This is the driven shaft of a steering servo. Heights are from the lower bearing's top face, in mm.
- Bearings: 5 × 11 × 3 at −3 to 0, and 6 × 12 × 3 at 12.2 to 15.2; inner rings 6.9 and 7.7 outside. The shaft must slip out for service.
- An O-ring runs on the 6 mm diameter just above.
- Horn: 25-tooth spline, 5.8 across, 4 deep socket, M3 screw; tip at 21.4.
- Drive: steel pinion, 10 teeth, module 0.6, 20°, shift +0.4, axis 11.2 away, teeth from 3.9 to 9.5. Output torque 1.8 N·m at stall.
- Above the pinion's teeth a 15.2 wheel turns on the same axis, and below them a 16.0 wheel, at 0.4 to 1.2.
- End stops: faces 1.2 beyond the lines at 95° each side of neutral, which points away from the pinion; from radius 5.6 to a wall at 7.9, up to height 3.7.
- Sensor: two sprung prongs below −3.4, gap 1.64, centred 0.5 off the axis; at neutral they lie parallel to the neutral line, offset to its right as seen from above, looking away from the pinion.
- 100,000 a year.

One brass piece carries torque from teeth to spline with no joint to work loose. At 100,000 a year a cold-headed blank pays: C260 forms well, hardens as it is worked, and little is cut away.

The wheel has 27 teeth and is 5 mm wide, for 1800 / 8.1 = 222 N at stall. The hub above it is 6.8 mm across. That clears the neighbouring wheel by 0.2 mm and touches only the upper bearing's inner ring, with 0.15 mm of end float. Both journals are 0.005 mm under size, to slip in. A ring 3 mm deep in the wheel's upper face removes mass and leaves a 2 mm web.

Under the wheel a lug 2.4 mm wide reaches to radius 7, with 2.5 mm fillets at its root. The lower end is milled to a 1.8 mm tang, set 0.5 mm off centre, so it enters the prongs one way only. Lug and tang are cut in one set-up, which ties the sensor's zero to the stops.

The part in CadQuery (millimetres):

```python
"""Output gear.

Z = 0 is the wheel's underside, 4 mm above the lower bearing's top face; the pinion stands on +X.
FLOOR (that top face), UPPER_BEARING_Z, OUTPUT_Z, TIP and TANG_Z are heights from the servo's base."""

import math
import cadquery as cq

LEAD_IN = 0.3
JOURNAL_PLAY = 0.007
LAST_CENTRES = 11.2
MESH_4 = (0.6, 10, 27, LAST_CENTRES)
PRESSURE_ANGLE, SHIFT = 20, 0.4  # the pinions are shifted out, and each wheel in as far as its centres ask
BACKLASH = 0.015  # off each pinion and the output wheel; with the play of bores and bearings the output is free by 0.9 degrees
TOOTH_BREAK = 0.1
FLOOR = 24.2
UPPER_BEARING = (6, 12, 7.7)
LOWER_BEARING = (5, 11, 6.9)
UPPER_BEARING_Z = 36.4
END_FLOAT = 0.15
OUTPUT_Z, OUTPUT_T, UPPER_HUB_D, LOWER_HUB_D = 28.2, 5, 6.8, 6
RIM_D, WEB_T, RECESS_DRAFT = 11.4, 2, 3  # a ring is sunk in the wheel's upper face
TIP = 45.6
SPLINE_TEETH, SPLINE_D, SPLINE_ROOT_D, SPLINE_L, SPLINE_LAND = 25, 5.8, 5.4, 3.9, 0.12  # 25T servo spline
RUN_OUT, SEAL_CONE_L = 0.7, 0.4  # the grooves run out on a plain length and a cone, which leads the seal up to the journal
HORN_THREAD, HORN_PITCH, HORN_THREAD_L, HORN_DRILL_L, HORN_SINK_D = 3, 0.5, 6, 7.5, 3.6  # M3 horn screw
LUG_R, LUG_W, LUG_H, LUG_FILLET = 7, 2.4, 3.5, 2.5  # under the wheel, it meets the deck's stops
TANG_Z, TANG_L, TANG_T, TANG_OFFSET = 19, 2, 1.8, 0.5  # off centre, so that it enters the drive key one way only


def polar(r, degrees):
    return r * math.cos(math.radians(degrees)), r * math.sin(math.radians(degrees))


def lean(height, draft):
    """How far a drafted wall moves over that height."""
    return abs(height) * math.tan(math.radians(draft))


def involute(angle):
    return math.tan(angle) - angle


def tip_d(module, teeth, shift):
    return module * (teeth + 2 + 2 * shift)


def wheel_of(mesh):
    module, pinion_teeth, teeth, centres = mesh
    pressure, half_sum = math.radians(PRESSURE_ANGLE), (pinion_teeth + teeth) / 2
    working = math.acos(module * half_sum * math.cos(pressure) / centres)
    return module, teeth, round((involute(working) - involute(pressure)) * half_sum / math.tan(pressure) - SHIFT, 3)


def half_tooth(module, teeth, shift, r):
    """Half the angle that an involute tooth fills at radius r."""
    pressure = math.radians(PRESSURE_ANGLE)
    pitch_r = module * teeth / 2
    roll = math.acos(min(1, pitch_r * math.cos(pressure) / r))
    thickness = module * (math.pi / 2 + 2 * shift * math.tan(pressure)) - BACKLASH
    return math.degrees(thickness / (2 * pitch_r) + involute(pressure) - involute(roll))


def gear_outline(module, teeth, shift):
    """Involute teeth with round roots, the first one on +X."""
    tip = tip_d(module, teeth, shift) / 2
    root = tip - 2.25 * module
    foot = max(module * teeth / 2 * math.cos(math.radians(PRESSURE_ANGLE)), root + 0.4 * module)
    middle = (foot + tip) / 2
    at_foot, at_middle, at_tip = (half_tooth(module, teeth, shift, r) for r in (foot, middle, tip))
    pitch = 360 / teeth
    outline = cq.Workplane("XY").moveTo(*polar(foot, -at_foot))
    for k in range(teeth):
        a = k * pitch
        outline = (
            outline
            .threePointArc(polar(middle, a - at_middle), polar(tip, a - at_tip))
            .threePointArc(polar(tip, a), polar(tip, a + at_tip))
            .threePointArc(polar(middle, a + at_middle), polar(foot, a + at_foot))
            .threePointArc(polar(root, a + pitch / 2), polar(foot, a + pitch - at_foot))
        )
    return outline.close()


def spline_outline(z):
    """The output's teeth with their round grooves, the first groove on +X."""
    middle, land = 180 / SPLINE_TEETH, math.degrees(SPLINE_LAND / SPLINE_D)
    outline = cq.Workplane("XY", origin=(0, 0, z)).moveTo(*polar(SPLINE_D / 2, land - middle))
    for k in range(SPLINE_TEETH):
        a = k * 360 / SPLINE_TEETH
        outline = (
            outline
            .threePointArc(polar(SPLINE_ROOT_D / 2, a), polar(SPLINE_D / 2, a + middle - land))
            .lineTo(*polar(SPLINE_D / 2, a + middle + land))
        )
    return outline.close()


def turned(*points):
    """A round piece from its half section (radius, height)."""
    return cq.Workplane("XZ").polyline(points).close().revolve(360, (0, 0, 0), (0, 1, 0))


def spline_end_profile():
    """The turned output gear from the spline's tip down to the wheel's underside: (diameter, height)."""
    wheel, journal = tip_d(*wheel_of(MESH_4)), UPPER_BEARING[0] - JOURNAL_PLAY
    tip, shoulder = TIP - OUTPUT_Z, UPPER_BEARING_Z - END_FLOAT - OUTPUT_Z
    cone = tip - SPLINE_L - RUN_OUT
    return [
        (SPLINE_D - 2 * LEAD_IN, tip), (SPLINE_D, tip - LEAD_IN), (SPLINE_D, cone), (journal, cone - SEAL_CONE_L), (journal, shoulder),
        (UPPER_HUB_D, shoulder), (UPPER_HUB_D, OUTPUT_T), (wheel - 2 * TOOTH_BREAK, OUTPUT_T), (wheel, OUTPUT_T - TOOTH_BREAK), (wheel, 0),
    ]


def tang_end_profile():
    """The same from the tang's end up to the wheel's underside."""
    journal, end, shoulder = LOWER_BEARING[0] - JOURNAL_PLAY, TANG_Z - OUTPUT_Z, FLOOR - OUTPUT_Z
    return [
        (journal - 2 * LEAD_IN, end), (journal, end + LEAD_IN), (journal, shoulder), (LOWER_HUB_D, shoulder),
        (LOWER_HUB_D, -LUG_H), (2 * LUG_R, -LUG_H), (2 * LUG_R, 0),
    ]


def recess_profile():
    """The ring in the wheel's upper face, from the hub to the rim: (diameter, height)."""
    slope = 2 * lean(OUTPUT_T - WEB_T, RECESS_DRAFT)
    return [
        (UPPER_HUB_D, OUTPUT_T), (UPPER_HUB_D, WEB_T + LEAD_IN), (UPPER_HUB_D + 2 * LEAD_IN, WEB_T),
        (RIM_D - slope - 2 * LEAD_IN, WEB_T), (RIM_D - slope, WEB_T + LEAD_IN), (RIM_D, OUTPUT_T),
    ]


tip, end = TIP - OUTPUT_Z, TANG_Z - OUTPUT_Z
gear = gear_outline(*wheel_of(MESH_4)).extrude(OUTPUT_T)
gear = gear.union(cq.Workplane("XY").circle(UPPER_HUB_D / 2).extrude(tip - SPLINE_L))
gear = gear.union(cq.Workplane("XY").circle(LOWER_HUB_D / 2).extrude(end))
# the spline's grooves end square
gear = gear.union(spline_outline(tip).extrude(-SPLINE_L))

# stop lug
lug = (
    cq.Workplane("XY")
    .circle(LOWER_HUB_D / 2)
    .extrude(-LUG_H)
    .union(cq.Workplane("XY").center(-LUG_R / 2, 0).rect(LUG_R, LUG_W).extrude(-LUG_H))
    .edges("|Z")
    .filter(lambda e: -LOWER_HUB_D / 2 < e.Center().x < 0)
    .fillet(LUG_FILLET)
)
gear = gear.union(lug)

# 0.001 is added to each radius, so the journals come out 0.005 under size
blank = [(d / 2 + 0.001, z) for d, z in spline_end_profile() + tang_end_profile()[::-1]]
gear = gear.intersect(turned((0, tip), *blank, (0, end)))
gear = gear.cut(turned(*[(d / 2, z) for d, z in recess_profile()]))

# tang for the drive key
for side in (-1, 1):
    flank, outside = TANG_OFFSET + side * TANG_T / 2, side * LOWER_HUB_D
    gear = gear.cut(
        cq.Workplane("YZ")
        .polyline([(flank - side * LEAD_IN, end), (flank, end + LEAD_IN), (flank, end + TANG_L), (outside, end + TANG_L), (outside, end)])
        .close()
        .extrude(LOWER_HUB_D, both=True)
    )

# thread for the horn screw
core = (HORN_THREAD - HORN_PITCH) / 2
cone = core / math.tan(math.radians(59))
sink = (HORN_SINK_D - HORN_THREAD) / 2
hole = [
    (HORN_SINK_D / 2, 0), (HORN_THREAD / 2, sink), (HORN_THREAD / 2, HORN_THREAD_L), (core, HORN_THREAD_L),
    (core, HORN_DRILL_L), (0, HORN_DRILL_L + cone), (0, 0),
]
gear = gear.cut(turned(*[(r, tip - depth) for r, depth in hole]))

result = gear
```
